An oil pump set of 8.8 kg, 187 wide and 125 deep, has to stand beside the end of a concrete wall on a granite polisher, where it is splashed and now and then leaned on with 300 N. The wall offers two M8 sockets 75 apart, the outer one only 28 from the wall's corner, so this part must reach out past the corner. Taking the inner socket as datum, the pump's two M6 screws are at 60 and 145 toward the corner and 122 out from the wall, and a splash guard is held by two M5 screws 32 apart on the front, 11 before the datum and 21 past it toward the corner, and 17 above it. On the side away from the corner, a mains box on the same wall leaves only 27 free from the datum; 60 shelves are needed a year.

Just over half of the shelf hangs beyond the wall's corner, so it must be stiff by itself. I fold it from 6 mm S235 into an upturned U, 270 wide and 150 deep, with legs 95 high. The rear leg lies on the wall, and the front leg stiffens the free edge. The front leg tapers to 36 at the outer end, where there is least to carry.

The wall screws sit 45 below the top, so they have 50 of lever above the rear leg's lower edge. Leaning on the front edge pulls them with 300 x 150 / 50 = 900 N together.

Two 9 mm holes in the front leg face the wall screws and let a long key through. The M6 and M5 threads are cut straight into the 6 mm plate, so no loose nuts are needed under the pump.

CAD program (CadQuery, mm):

```python
"""Pump shelf. x runs from its inner end toward the wall's corner, the wall's face is y = 0 with the front at -y, and the top is z = 0.
The inner socket, the brief's datum, is at x = 25, z = -45."""

import cadquery as cq

CLEAR = {4: 4.5, 5: 5.5, 6: 6.6, 8: 9, 10: 11, 12: 13.5, 14: 16, 16: 17.5, 20: 22}

PUMP_SHELF = (270, 150, 95)
PUMP_SHELF_SCREWS = (25, 100)
PUMP_SHELF_T = 6
OIL_PUMP_SCREWS, PUMP_GUARD_Z = [(85, -122), (170, -122)], -28

(w, d, h), t = PUMP_SHELF, PUMP_SHELF_T

wall = cq.Workplane("XZ")
front = cq.Workplane("XZ", origin=(0, t - d, 0))
top = cq.Workplane("XY")

inside = (
    cq.Workplane("XY", origin=(0, t - d, -h))
    .box(w, d - 2 * t, h - t, centered=False)
    .edges("|X and >Z")
    .fillet(t)
)

part = (
    cq.Workplane("XY", origin=(0, -d, -h))
    .box(w, d, h, centered=False)
    .edges("|X and >Z")
    .fillet(2 * t)
    .cut(inside)
)

part = (
    part.copyWorkplane(front)
    .polyline([(20, -h), (w, -h), (w, -36)])
    .close()
    .cutBlind(t)
)

# through the front too, for the driver
part = (
    part.copyWorkplane(wall)
    .pushPoints([(x, -45) for x in PUMP_SHELF_SCREWS])
    .circle(CLEAR[8] / 2)
    .cutBlind(d)
)

part = part.copyWorkplane(top).pushPoints(OIL_PUMP_SCREWS).circle(6 / 2).cutBlind(-t)

part = (
    part.copyWorkplane(front)
    .pushPoints([(30 - 16, PUMP_GUARD_Z), (30 + 16, PUMP_GUARD_Z)])
    .circle(5 / 2)
    .cutBlind(t)
)

result = part
```
